Design the cover that closes the pulley room at each end of a belt slide, against fingers and dust. 1,000 a year, with no money for a mould.

It sits on the end block's outer face, 45 mm wide and 52.5 mm high. The opening there is 21 mm wide and 31 mm high, centred 30 mm above the face's lower edge. Four M4 threads, 7.5 mm deep, stand on a rectangle centred on the face, 34 mm across by 40 mm high. The belt runs no closer than 9 mm behind the face.

The cover and its screw heads may stand out 10 mm at most. It carries no working load, only knocks, and comes off whenever the belt is inspected. It is the end that customers see, so leave a place for a small name badge.

With no load and no mould, the cover is milled from 6061 flat bar and anodised. It covers the whole 45 × 52.5 mm face, so its edges line up with the block.

The outside is an arch, 4.5 mm thick at the top and bottom edges and 8 mm in the middle, cut with a ball mill. The four corners are sunk to a flat 3.5 mm floor, because a screw head cannot sit on the arch. An M4 head on that floor ends 7.5 mm out, below the crown and within the 10 mm allowed. An M4 × 8 screw then has 4.5 mm in the block's thread.

The sunk corners reach 10.5 mm in from each edge, which clears the 7 mm heads. A 26 × 7 mm recess, 0.6 mm deep at the crown, takes the badge. The back is flat with a 0.3 mm chamfer round it.

The model, in build123d:

```python
"""End cover. Its origin is the middle of its back; y points up the block's face, z outward."""

from build123d import *

CLEAR = {3: 3.4, 4: 4.5, 5: 5.5}
EDGE = 0.3
RAIL_W = 45
BLOCK_H = 52.5
COVER_SEAT, COVER_RIM, COVER_T = 3.5, 4.5, 8
COVER_SCREWS = (34, 40)
RELIEF, RELIEF_R = 10.5, 4.2
BADGE_L, BADGE_W, BADGE_DEPTH = 26, 7, 0.6

with BuildPart() as cover:
    with BuildSketch(Plane.YZ):
        with BuildLine():
            Polyline((-BLOCK_H / 2, COVER_RIM), (-BLOCK_H / 2, 0), (BLOCK_H / 2, 0), (BLOCK_H / 2, COVER_RIM))
            ThreePointArc((BLOCK_H / 2, COVER_RIM), (0, COVER_T), (-BLOCK_H / 2, COVER_RIM))
        make_face()
    extrude(amount=RAIL_W / 2, both=True)
    chamfer(cover.edges().group_by(Axis.Z)[0], EDGE)
    with BuildSketch(Plane.XY.offset(COVER_SEAT)), GridLocations(RAIL_W, BLOCK_H, 2, 2):
        RectangleRounded(2 * RELIEF, 2 * RELIEF, RELIEF_R)
    extrude(amount=COVER_T, mode=Mode.SUBTRACT)
    with BuildSketch(Plane.XY.offset(COVER_T - BADGE_DEPTH)):
        SlotOverall(BADGE_L, BADGE_W)
    extrude(amount=COVER_T, mode=Mode.SUBTRACT)
    with GridLocations(*COVER_SCREWS, 2, 2):
        Hole(CLEAR[4] / 2)

result = cover.part
```
